Close the top of a machine cabinet with a cover that comes off for work on cables. In plan the cabinet is 1,030 x 1,430 mm, with corners cut off at 45° by 130 mm along each side. All positions are from its middle.

The cover lies on a level rim that runs from 18 to 46 mm inside the walls, and on a frame of 50 mm tubes at the same height, centred at x = ±340 and y = ±630 mm. The rim has M5 threads at (±180, ±679) and (±479, ±320). A camera beam crosses 5 mm below the cover.

For craning, eye bolts with 35 mm collars are screwed into seats 3 mm under the cover, at (±290, ±570). Cover and eye bolts must not bear on each other. Nobody stands on it. Indoors, dusty. 60 a year.

Rim and frame lie at one height, so the cover can be a flat sheet with no folds. I take 1.5 mm DC01, laser cut and powder coated, about 16 kg.

The outline keeps 21 mm inside the walls. That is 3 mm behind the rim's outer edge, and leaves 25 mm of lap on the rim all round.

Thickness is set by the camera beam. Between the frame's tubes the sheet spans 630 mm. A strip of it, simply supported, sags 5wL⁴/384D = 3.6 mm under its own weight, less than the 5 mm below. The real sheet runs on past the tubes and sags less.

Eight 5.5 mm holes take the M5 screws. Four 38 mm holes let the eye bolts' collars through with 1.5 mm all round, so the lifting load goes into the seats and not the sheet. Plugs close them against dust afterwards.

The model, in build123d:

```python
"""Roof."""

from itertools import product as pairs
from math import sqrt
from build123d import *

HALF_X, HALF_Y, CHAMFER = 515, 715, 130  # plan of the cabinet
BEVEL = 18  # from the walls in to the rim's outer edge
SKIN = 1.5
END, SIDE, CORNER = HALF_X - CHAMFER, HALF_Y - CHAMFER, CHAMFER / sqrt(2)  # half widths of the three kinds of face
ROW = 36
HOOD_SCREWS = {END: (-180, 180), SIDE: (-320, 320), CORNER: (0,)}
LIGHT_TUBE = 50
POST_X, POST_Y = 340, 630
FOOT_PLAN = (50, 70)
LIFTING_WAY = 38
CLEAR = {3: 3.4, 4: 4.5, 5: 5.5, 6: 6.6, 8: 9, 10: 11}
FALLING = (Align.CENTER, Align.CENTER, Align.MAX)


def level(z):
    """The plane of a face that looks up."""
    return Plane.XY.offset(z)


def drill(plane, points, d, depth):
    """Holes into the face that lies in plane."""
    with Locations(*(plane.location * Pos(*p) for p in points)):
        Cylinder(d / 2, depth, align=FALLING, mode=Mode.SUBTRACT)


def octagon(inset):
    """The cabinet's plan, so far inside its walls."""
    with BuildSketch() as plan:
        Rectangle(2 * (HALF_X - inset), 2 * (HALF_Y - inset))
        chamfer(plan.vertices(), CHAMFER - inset * (2 - sqrt(2)))
    return plan.sketch


FRONT, FAR = Location((0, -HALF_Y, 0)), Location((HALF_X, 0, 0), (0, 0, 90))
REAR, NEAR = Location((0, HALF_Y, 0), (0, 0, 180)), Location((-HALF_X, 0, 0), (0, 0, -90))
CORNERS = [Location((sx * (HALF_X - CHAMFER / 2), sy * (HALF_Y - CHAMFER / 2), 0), (0, 0, a)) for sx, sy, a in ((-1, -1, -45), (1, -1, 45), (1, 1, 135), (-1, 1, 225))]
FACES = [(FRONT, END), (FAR, SIDE), (REAR, END), (NEAR, SIDE), *((c, CORNER) for c in CORNERS)]


def stations(screws, row, faces=FACES):
    """Where a row of screws stands all round the cabinet."""
    return [tuple((face * Pos(u, row)).position)[:2] for face, half in faces for u in screws[half]]


def corners_of(middle, pitch):
    """The four corners of a rectangle, pitch[0] by pitch[1], about its middle."""
    return [(middle[0] + u * pitch[0] / 2, middle[1] + v * pitch[1] / 2) for u, v in pairs((-1, 1), (-1, 1))]


LIFTING_EYES = corners_of((0, 0), (2 * POST_X - LIGHT_TUBE - FOOT_PLAN[0], 2 * POST_Y - LIGHT_TUBE - FOOT_PLAN[1]))
ROOF_HOLES = stations(HOOD_SCREWS, ROW, FACES[:4])

with BuildPart() as roof:
    extrude(octagon(BEVEL + 3), SKIN)
    drill(level(SKIN), ROOF_HOLES, CLEAR[5], SKIN)
    drill(level(SKIN), LIFTING_EYES, LIFTING_WAY, SKIN)

result = roof.part
```
